With 1,920,000 needed a year, this contact joins one solid wire of 22 to 26 AWG, 0.40 to 0.64 mm copper, to a circuit board without stripping, and carries 0.5 A. It stands in a plastic block, at 45 degrees to the wire and 3.81 mm from the next along the row. Taking the top of the block's floor as datum, the floor has a 1.2 x 0.4 mm hole and lies 1.5 mm above a 1.6 mm board with a 1.1 mm hole; the groove above it is 4.9 x 0.5 mm at the bottom, the wire comes to rest on a ledge 7.8 mm up, and the block ends 13.5 mm up.

A flat fork does the whole job and needs no bends, which suits a progressive die at this number. It is 0.4 mm phosphor bronze, tinned, and stays on its rail until it is pressed into the block.

The slot is 0.32 mm wide, 0.08 mm less than the thinnest copper, so its edges cut the insulation and notch every conductor in the range. A vee at the top, 1.6 mm wide and 0.8 mm deep, leads the wire in. The slot runs down to a round 0.8 mm eye, well below the wire's ledge, so the tines can open without a sharp corner at their root. They taper from 4.8 mm overall at the base to 2.4 mm at the tip. The estimated grip is 9 N on 26 AWG and 30 N on 22, still to be tested.

Wide shoulders bear on the floor, and 1.3 mm barbs bite into its 1.2 mm hole. The pointed tail reaches 1.4 mm below the board.

The part in FreeCAD (millimetres):

```python
"""Terminal blade. Its shoulders, at z = 0, bear on the block's floor, and two barbs bite into it; the tines press with 9 N on 26 AWG, 30 N on 22."""

import math

import FreeCAD as App
import Part
from FreeCAD import Vector

TAIL_L = 3  # of every solder tail, from the board's top
CORNER = 0.3
BLOCK_FLOOR = 1.5
BLADE_T = 0.4
BLADE_W = 4.8
BLADE_TIP = 2.4
BLADE_BASE = 3
BLADE_H = 11.5
BLADE_SLOT, BLADE_EYE, BLADE_VEE = 0.32, 0.8, 0.8  # the slot is narrower than any conductor, 0.4 to 0.64
BARB_W = 1.3
BARB_Z = -0.7
SHANK_W = 1
PIN_W = 0.7


def symmetric(flank):
    """The points of a symmetric polygon, from those of its right flank."""
    return [*[(-u, v) for u, v in reversed(flank)], *flank]


def solder_tail(width, board=0):
    """The flank of a pointed tail, from its tip up to the board's top."""
    return [(width / 4, board - TAIL_L), (width / 2, board - TAIL_L + width), (width / 2, board)]


# the slot's walls end where they meet the eye
slot_z = BLADE_BASE + BLADE_EYE / 2 + math.sqrt((BLADE_EYE / 2) ** 2 - (BLADE_SLOT / 2) ** 2)
flank = [*solder_tail(PIN_W, -BLOCK_FLOOR), (BARB_W / 2, BARB_Z), (SHANK_W / 2, BARB_Z), (SHANK_W / 2, 0),
         (BLADE_W / 2 - CORNER, 0), (BLADE_W / 2, CORNER), (BLADE_W / 2, BLADE_BASE), (BLADE_TIP / 2, BLADE_H),
         (BLADE_VEE, BLADE_H), (BLADE_SLOT / 2, BLADE_H - BLADE_VEE), (BLADE_SLOT / 2, slot_z)]
points = [Vector(u, -BLADE_T / 2, v) for u, v in symmetric(flank)]
outline = Part.makePolygon(points)
eye = Part.Arc(points[-1], Vector(0, -BLADE_T / 2, BLADE_BASE), points[0]).toShape()
blade = Part.Face(Part.Wire([*outline.Edges, eye])).extrude(Vector(0, BLADE_T, 0))

result = blade
Part.show(result)
```
